- Body of the hydraulic actuator that pans a robot's wrist, and also the link that joins it to the tilting fork.
- Datum: pan axis and middle plane, x toward the tilt axis, which is 200 mm away.
- End plates: 70 mm spigots, flanges 70 mm apart, each with eight M6 screws and a 6 mm dowel on an 85 mm circle. The dowel carries the barrier's reaction.
- Fork: two cheeks, inner faces 135 mm apart. Between them a hood sweeps to 104 mm from the tilt axis.
- Pressure and return arrive through one cheek at x = 83, 8 mm either side of the middle plane.
- An ISO 10372-01 servo valve with a lock valve must sit close to the chamber.
- Oil for the next joint leaves through grooves in the end plates, 21.7 mm from the middle plane. Each plate also has a leak groove, 28.75 mm from that plane, which must drain to return.
- 16 MPa; torque up to 200 N·m about the pan axis and 362 N·m from the fork; keep it light. 12 a year.

Link, pressure body and manifold in one block save joints, hoses and weight. I mill it from 7075 aluminium.

Round the 70 mm bore the wall is at least 15 mm. Taken as a plain ring at 16 MPa, that gives 16 × (50² + 35²)/(50² − 35²) = 47 MPa.

Two legs reach back to the fork and out to its cheeks. They end at x = 94, which is 106 mm from the tilt axis and 2 mm clear of the hood. Each leg takes four M6 screws and a 6 mm dowel. The 56 mm gap between them houses the valve, on a face only 15 mm from the bore, so the lines to both chambers stay short.

Oil comes in through one leg. Straight drillings carry it to the valve and on to the end plates' grooves; ball plugs shut their open ends. A drain passage joins both plates' leak grooves to return.

The part in CadQuery (millimetres):

```python
"""Yaw stator."""

import math
import cadquery as cq

NX = (-1, 0, 0)
DOWN = (0, 0, -1)
FLIP = cq.Location((0, 0, 0), (1, 0, 0), 180)
COARSE = {4: 0.7, 6: 1}  # ISO 261
EXPANDER = {6: 6.5}
DRILL_POINT = 118

# An ISO 10372 servo valve pad. A and B lie along its x; P lies on -y, beside the locating pin, and T on +y.
PAD_CIRCLE, PAD_PORT, PAD_BOLTS, PAD_SCREW = 12.2, 3.8, (23.8, 26.2), 4
PAD_PIN = (-7.1, -7.1, 2.5)  # x, y and diameter of its hole

# A single-vane actuator about z, its middle at z = 0 and its barrier on +x.
YAW_BORE, YAW_WIDTH, YAW_OUTSIDE, YAW_BOLT_CIRCLE = 70, 25, 100, 85
YAW_STATOR = 35  # half the stator's length; the end plates' spigots fill it down to the width
YAW_BARRIER = 17  # half its width
YAW_SCREWS, YAW_FIRST_SCREW, YAW_COVER_DOWEL = 8, 22.5, 135  # end plate: number of screws, angle of the first, angle of the dowel
PITCH_STATOR, PITCH_FLANGE = 32.5, 19

CORNER_SEAL = (2, 2.5)
WRIST_GAP = 16
SMALL_PORT_RECESS = (8, 1.2)  # diameter and depth, for a face seal
SEAL_START, LEAK_SPREAD = 2.65, 3.1  # corner seal to first seal; leak groove to its two seals
FEED_SPREAD = 4  # two seals flank the oil groove that feeds the roll axis through the yaw rotor
YAW_FEED = YAW_WIDTH / 2 + CORNER_SEAL[1] + SEAL_START + FEED_SPREAD
LEAK_LEVEL = YAW_FEED + FEED_SPREAD + LEAK_SPREAD

REAM_STOCK, REAM_RUN_ON, LEAD_IN = 0.1, 1, 0.4


def polar(radius, angle, *z):
    return (radius * math.cos(math.radians(angle)), radius * math.sin(math.radians(angle)), *z)


def hole_cutter(at, along, steps, through=False, lead_in=0):
    """The room that a hole takes from `at` along `along`; steps are (diameter, depth), from the mouth down."""
    corners, reached = [(0, 0)], 0
    for d, depth in steps:
        corners += [(d / 2, reached), (d / 2, depth)]
        reached = depth
    if lead_in:
        radius = corners[1][0]
        corners[1:2] = [(radius + lead_in, 0), (radius, lead_in)]
    point = 0 if through else corners[-1][0] / math.tan(math.radians(DRILL_POINT / 2))
    corners.append((0, reached + point))
    cutter = cq.Workplane("XZ").polyline(corners).close().revolve(360, (0, 0, 0), (0, 1, 0))
    return cutter.val().moved(cq.Plane(at, normal=along).location)


def tapped(at, along, size, depth):
    pitch = COARSE[size]
    return hole_cutter(at, along, [(size, depth), (round(size - pitch + 0.01, 1), depth + 2 * pitch)])


def reamed(at, along, d, depth):
    return hole_cutter(at, along, [(d, depth), (d - REAM_STOCK, depth + REAM_RUN_ON)], lead_in=LEAD_IN)


def oilway(start, end, d, through=False, recess=None, before=0, beyond=0):
    """An oil passage; recess gives its mouth room for a face seal."""
    run = cq.Vector(*end) - cq.Vector(*start)
    along = run.normalized()
    at = cq.Vector(*start) - along * before
    steps = [recess] if recess else []
    return hole_cutter(at.toTuple(), along.toTuple(), steps + [(d, run.Length + before + beyond)], through)


BLEND = 9.5  # inside corners of the stators
PITCH_FORK = PITCH_STATOR + PITCH_FLANGE + WRIST_GAP
PORT_OFFSET = PAD_CIRCLE / 2
FEED_OFFSET = 8
YAW_PAD = cq.Plane((YAW_OUTSIDE / 2, 0, 0), (0, -1, 0), (1, 0, 0)).location  # pressure is on +z
DRAIN = (26, -34)  # runs through the stator, across a return passage

YAW_BACK, YAW_WAIST, YAW_GALLERY = YAW_OUTSIDE / 2, 45, 44
LEG_FRONT, LEG_END, LEG_INSIDE, LEG_LINE, LEG_PORT = 56, 94, 28, DRAIN[1], 83
LEG_CHAMFER = 2
LEG_BOLTS, LEG_DOWEL = [(x, z) for x in (64, 85) for z in (-22, 22)], 64

# Threads and dowels for both end plates
cover = [
    tapped(polar(YAW_BOLT_CIRCLE / 2, YAW_FIRST_SCREW + 360 * k / YAW_SCREWS, YAW_STATOR), DOWN, 6, 15.5)
    for k in range(YAW_SCREWS)
]
cover.append(reamed(polar(YAW_BOLT_CIRCLE / 2, YAW_COVER_DOWEL, YAW_STATOR), DOWN, 6, 9))
holes = cover + [h.moved(FLIP) for h in cover]

# Threads and locating pin for the valve
pad_holes = [hole_cutter((*PAD_PIN[:2], 0), DOWN, [(PAD_PIN[2], 2)])]
pad_holes += [
    tapped((x * PAD_BOLTS[0] / 2, y * PAD_BOLTS[1] / 2, 0), DOWN, PAD_SCREW, 9.5)
    for x in (-1, 1)
    for y in (-1, 1)
]
holes += [h.moved(YAW_PAD) for h in pad_holes]

# The drain, and links from inside each end's O-ring to the plate's leak groove
drain_radius = math.hypot(*DRAIN)
drain_floor = YAW_STATOR - SMALL_PORT_RECESS[1]
leak = [v * YAW_BORE / 2 / drain_radius for v in DRAIN]
for end in (-1, 1):
    holes += [
        oilway((*DRAIN, end * YAW_STATOR), (*DRAIN, -end), 3.5, recess=SMALL_PORT_RECESS),
        oilway((*DRAIN, end * drain_floor), (*leak, end * LEAK_LEVEL), 2, through=True, before=1.5, beyond=1.5),
    ]

port_y = YAW_BARRIER + 3.5
port_x = math.sqrt((YAW_BORE / 2 - 1) ** 2 - port_y**2)
for side in (-1, 1):
    port_z, feed_z = side * PORT_OFFSET, side * FEED_OFFSET
    leg_gallery_end = DRAIN[0] if side < 0 else YAW_GALLERY - 0.5
    holes += [
        # P and T down to their galleries, A and B to either side of the barrier
        oilway((YAW_BACK, 0, port_z), (YAW_GALLERY, 0, port_z), PAD_PORT),
        hole_cutter((YAW_BACK, side * PORT_OFFSET, 0), NX, [(PAD_PORT, 2)]),
        oilway((YAW_BACK, side * PORT_OFFSET, 0), (port_x, side * port_y, 0), 3, through=True, beyond=2),
        # Galleries, with seats for expander plugs
        oilway((YAW_GALLERY, -YAW_WAIST - 3, port_z), (YAW_GALLERY, 1, port_z), 4.5),
        hole_cutter((YAW_GALLERY, -YAW_WAIST - 3, port_z), (0, 1, 0), [(8, 3.5), (6, 3.5 + EXPANDER[6])]),
        oilway((LEG_END, LEG_LINE, feed_z), (leg_gallery_end, LEG_LINE, feed_z), 5),
        hole_cutter((LEG_END, LEG_LINE, feed_z), NX, [(6, EXPANDER[6])]),
        # Feeds from the leg and to the rotor
        oilway((LEG_PORT, -PITCH_FORK, feed_z), (LEG_PORT, LEG_LINE, feed_z), 3.5, recess=SMALL_PORT_RECESS),
        oilway(
            (YAW_BACK, 0, side * (PORT_OFFSET - 0.3)),
            (YAW_BORE / 2 - 1.5, 0, side * (YAW_FEED + 1.5)),
            2.5,
            through=True,
        ),
        # Threads and dowel on the leg
        *[tapped((x, side * PITCH_FORK, z), (0, -side, 0), 6, 12) for x, z in LEG_BOLTS],
        reamed((LEG_DOWEL, side * PITCH_FORK, 0), (0, -side, 0), 6, 9),
    ]

holes.append(tapped((70, 44, YAW_STATOR), DOWN, 4, 6))  # tie

# Where the blend between barrel and waist touches each of them
blend_y = YAW_WAIST + BLEND
blend_x = math.sqrt((YAW_BACK + BLEND) ** 2 - blend_y**2)
barrel_x, barrel_y = (v * YAW_BACK / (YAW_BACK + BLEND) for v in (blend_x, blend_y))

body = (
    cq.Workplane("XY", origin=(0, 0, -YAW_STATOR))
    .moveTo(LEG_END, -LEG_INSIDE)
    .lineTo(YAW_BACK + BLEND, -LEG_INSIDE)
    .tangentArcPoint((-BLEND, BLEND))
    .lineTo(YAW_BACK, LEG_INSIDE - BLEND)
    .tangentArcPoint((BLEND, BLEND))
    .lineTo(LEG_END, LEG_INSIDE)
    .lineTo(LEG_END, PITCH_FORK - LEG_CHAMFER)
    .lineTo(LEG_END - LEG_CHAMFER, PITCH_FORK)
    .lineTo(LEG_FRONT, PITCH_FORK)
    .lineTo(LEG_FRONT, YAW_WAIST + BLEND)
    .tangentArcPoint((-BLEND, -BLEND))
    .lineTo(blend_x, YAW_WAIST)
    .tangentArcPoint((barrel_x, barrel_y), relative=False)
    .threePointArc((-YAW_BACK, 0), (barrel_x, -barrel_y))
    .tangentArcPoint((blend_x, -YAW_WAIST), relative=False)
    .lineTo(LEG_FRONT - BLEND, -YAW_WAIST)
    .tangentArcPoint((BLEND, -BLEND))
    .lineTo(LEG_FRONT, -PITCH_FORK)
    .lineTo(LEG_END - LEG_CHAMFER, -PITCH_FORK)
    .lineTo(LEG_END, -PITCH_FORK + LEG_CHAMFER)
    .close()
    .moveTo(0, 0)
    .circle(YAW_BORE / 2)
    .extrude(2 * YAW_STATOR)
    .edges("%CIRCLE")
    .filter(lambda e: abs(e.radius() - YAW_BORE / 2) < 1e-6)
    .chamfer(1)
)

result = cq.Workplane(obj=body.val().cut(*holes).clean())
```
